- Joins a live copper blade to an earthed steel shaft, turns it through 90° and insulates the two; 60,000 a year.
- Datum: shaft axis, blade's middle plane; mm.
- Shaft: 12 across, with two flats 8 apart, pushed through endways after the blade is in place.
- Blade: 3.42 thick, 37 across round the shaft. Its hole is 18.6 × 14.6 with 5 corners, crossed by a slot 3.6 × 24, both turned 20° to the blade.
- Insulation: 600 V; at least 12.7 over surfaces from blade to shaft.
- Torque: a 150 N push on a 175 handle against its stop, shared by three rotors, so 8.8 N m each.
- Below lies a deck, 10 under the axis, with a pocket 9.8 wide along the shaft and 15.3 deep from the axis. The pocket keeps the rotor in line until the shaft is in.

A separate bush would need fixing to the blade, so the rotor is moulded straight through the blade's hole, in flame-retardant nylon with 30 % glass. The slot fills too and keys the two together.

The hub is 20 long and carries the torque on its flats: 8,800 N mm over two flats 8.9 wide and 20 long would give about 33 MPa at their edges. But the bore's draft opens each flat by 0.1 towards the ends, so the shaft bears on the middle first. If it bears over the middle 7, the edges see about 95 MPa, close to the 100 MPa or so that this nylon stands when moist. A full push can therefore bruise the middle by a few hundredths, until more of the length bears and the pressure falls; that adds less than 1° of slack. Around the shaft it is 3.2 thick at the blade. Its corners sweep a radius of 9.9, just clear of the deck.

A flange 30 across and 2.5 thick lies on each face of the blade. From the copper, over the flange and along the hub to the shaft, the surface path is about 17 mm. The flanges also sit in the pocket, 0.7 clear on each side, and so line up the bores.

Draft runs both ways from the middle plane, and the bore is closest there, with 0.05 play.

The model, in FreeCAD:

```python
"""Rotor. Moulded through the blade's hole and keyways."""

import math

import FreeCAD as App
import Part
from FreeCAD import Vector

SHAFT_D = 12
FLATS = 8
LEAN = 20
BYPASS_T = 3.42
ROTOR_L, ROTOR_FLANGE, ROTOR_WALL, HUB_WALL, ROTOR_PLAY = 20, 30, 2.5, 3.3, 0.05
KEYWAY = (3.6, 24)  # across the blade's hole
DRAFT = 1


def rounded_rectangle(length, width, radius, z=0):
    x, y = length / 2, width / 2
    i, j = x - radius, y - radius
    m = radius * math.sqrt(0.5)
    return Part.Wire([
        Part.LineSegment(Vector(-i, -y, z), Vector(i, -y, z)).toShape(),
        Part.Arc(Vector(i, -y, z), Vector(i + m, -j - m, z), Vector(x, -j, z)).toShape(),
        Part.LineSegment(Vector(x, -j, z), Vector(x, j, z)).toShape(),
        Part.Arc(Vector(x, j, z), Vector(i + m, j + m, z), Vector(i, y, z)).toShape(),
        Part.LineSegment(Vector(i, y, z), Vector(-i, y, z)).toShape(),
        Part.Arc(Vector(-i, y, z), Vector(-i - m, j + m, z), Vector(-x, j, z)).toShape(),
        Part.LineSegment(Vector(-x, j, z), Vector(-x, -j, z)).toShape(),
        Part.Arc(Vector(-x, -j, z), Vector(-i - m, -j - m, z), Vector(-i, -y, z)).toShape(),
    ])


def hub_section(inset=0, z=0):
    return rounded_rectangle(
        SHAFT_D + 2 * (HUB_WALL - inset), FLATS + 2 * (HUB_WALL - inset), 5 - inset, z
    )


def blade_hole(height):
    hole = Part.Face(hub_section()).extrude(Vector(0, 0, height))
    keyway = Part.Face(rounded_rectangle(*KEYWAY, 1.2)).extrude(Vector(0, 0, height))
    return hole.fuse(keyway).removeSplitter()


def bore_section(play, z=0):
    r = SHAFT_D / 2 + play
    y = FLATS / 2 + play
    x = math.sqrt(r**2 - y**2)
    return Part.Wire([
        Part.LineSegment(Vector(-x, -y, z), Vector(x, -y, z)).toShape(),
        Part.Arc(Vector(x, -y, z), Vector(r, 0, z), Vector(x, y, z)).toShape(),
        Part.LineSegment(Vector(x, y, z), Vector(-x, y, z)).toShape(),
        Part.Arc(Vector(-x, y, z), Vector(-r, 0, z), Vector(-x, -y, z)).toShape(),
    ])


half_l = ROTOR_L / 2

flange = Part.makeCone(
    ROTOR_FLANGE / 2,
    ROTOR_FLANGE / 2 - ROTOR_WALL * math.tan(math.radians(DRAFT)),
    ROTOR_WALL,
    Vector(0, 0, BYPASS_T / 2),
)
hub_inset = half_l * math.tan(math.radians(DRAFT))
hub = Part.makeLoft([hub_section(), hub_section(hub_inset, half_l)], True, True)
rotor = hub.multiFuse([flange, blade_hole(BYPASS_T / 2)]).removeSplitter()

# bore, close on the shaft's two flats
bore_growth = half_l * math.tan(math.radians(DRAFT * 0.55))
bore = Part.makeLoft(
    [bore_section(ROTOR_PLAY), bore_section(ROTOR_PLAY + bore_growth, half_l)], True, True
)
rotor = rotor.cut(bore)

rotor = rotor.fuse(rotor.mirror(Vector(0, 0, 0), Vector(0, 0, 1))).removeSplitter()

result = rotor.rotated(Vector(0, 0, 0), Vector(0, 0, 1), -LEAN)
Part.show(result)
```
